- Mounts a small servo motor in a robot's wrist and lets the fitter tension its toothed belt.
- Datum: motor axis, on the motor's front face; x along the belt.
- Motor: 40 mm square, 30 mm pilot standing 2.5 mm proud, four M3 threads 7 mm deep on a 46 mm circle at 45°.
- Fork: a milled ledge level with the datum face, 68 mm wide in y, with M4 threads at x ±15, y ±28. The motor hangs through a 44 mm opening.
- The motor must shift at least 1.2 mm either way along x.
- A 36 mm pulley flange turns 12.5 mm in front of the datum.
- Belt force: 48 N at peak torque, plus tension.
- Closed, dry space. Two per robot: 1,200 a year.

The motor's own flange is too small to reach the ledge, so a plate bridges the opening. It lies over the motor's face and on the ledge, and slides with the motor.

S235 at 3.04 mm is just thicker than the pilot, so the pilot is fully held and doesn't stick out. The M3 heads end 6 mm from the motor's face, well below the pulley's flange. With M3 × 8 screws, 5 mm of thread engages.

The plate is 52 × 66 mm, which leaves 1 mm to each side of the ledge. Four slots, 4.5 mm wide with 3 mm between their end centres, give ±1.5 mm of travel and a little play besides. They lie outside the pulley's flange, so the clamping screws stay in reach. The centre hole is 30.2 mm.

Laser cutting makes outline, slots and pilot hole in one go. The plate is zinc plated.

The model, in FreeCAD:

```python
"""Wrist motor plate."""

import math
import FreeCAD as App
import Part
from FreeCAD import Vector

CLEAR_DRILL = {3: 3.4, 4: 4.5, 5: 5.5, 6: 6.6, 8: 9, 10: 11, 12: 13.5}


def polar(radius, angle):
    return radius * math.cos(math.radians(angle)), radius * math.sin(math.radians(angle))


def ring(d, count):
    """A bolt circle that straddles the x axis."""
    return tuple(polar(d / 2, (k + 0.5) * 360 / count) for k in range(count))


def corners(width, height, x=0, y=0):
    return tuple((x + i * width / 2, y + j * height / 2) for i, j in ((1, 1), (-1, 1), (-1, -1), (1, -1)))


SMALL = {"pilot": 30, "circle": 46, "screw": 3}  # 40 frame, J5 and J6
SLOT_TRAVEL = 3  # for belt tension
WRIST_PLATE, PLATE_T, WRIST_PLATE_SCREWS = (52, 66), 3.04, corners(30, 56)
WRIST_PLATE_BOLTS = ring(SMALL["circle"], 4)


def drill(x, y, d):
    """A cutter for a hole through the plate."""
    return Part.makeCylinder(d / 2, PLATE_T + 2, Vector(x, y, -1))


def slot(x, y, travel, d):
    """A cutter for a slot along x through the plate."""
    a, r, z = travel / 2, d / 2, -1
    edges = [
        Part.LineSegment(Vector(x - a, y - r, z), Vector(x + a, y - r, z)).toShape(),
        Part.Arc(Vector(x + a, y - r, z), Vector(x + a + r, y, z), Vector(x + a, y + r, z)).toShape(),
        Part.LineSegment(Vector(x + a, y + r, z), Vector(x - a, y + r, z)).toShape(),
        Part.Arc(Vector(x - a, y + r, z), Vector(x - a - r, y, z), Vector(x - a, y - r, z)).toShape(),
    ]
    return Part.Face(Part.Wire(edges)).extrude(Vector(0, 0, PLATE_T + 2))


def motor_plate_blank(size, screws, motor):
    """A plate that slides with its motor to tension a belt."""
    width, height = size
    blank = Part.makeBox(width, height, PLATE_T, Vector(-width / 2, -height / 2, 0))
    blank = blank.makeFillet(3, [e for e in blank.Edges if e.BoundBox.ZLength > PLATE_T / 2])
    cutters = [drill(0, 0, motor["pilot"] + 0.2)]
    cutters += [slot(x, y, SLOT_TRAVEL, CLEAR_DRILL[4]) for x, y in screws]
    return blank.cut(cutters)


mount = motor_plate_blank(WRIST_PLATE, WRIST_PLATE_SCREWS, SMALL)
mount = mount.cut([drill(x, y, CLEAR_DRILL[SMALL["screw"]]) for x, y in WRIST_PLATE_BOLTS])

result = mount
Part.show(result)
```
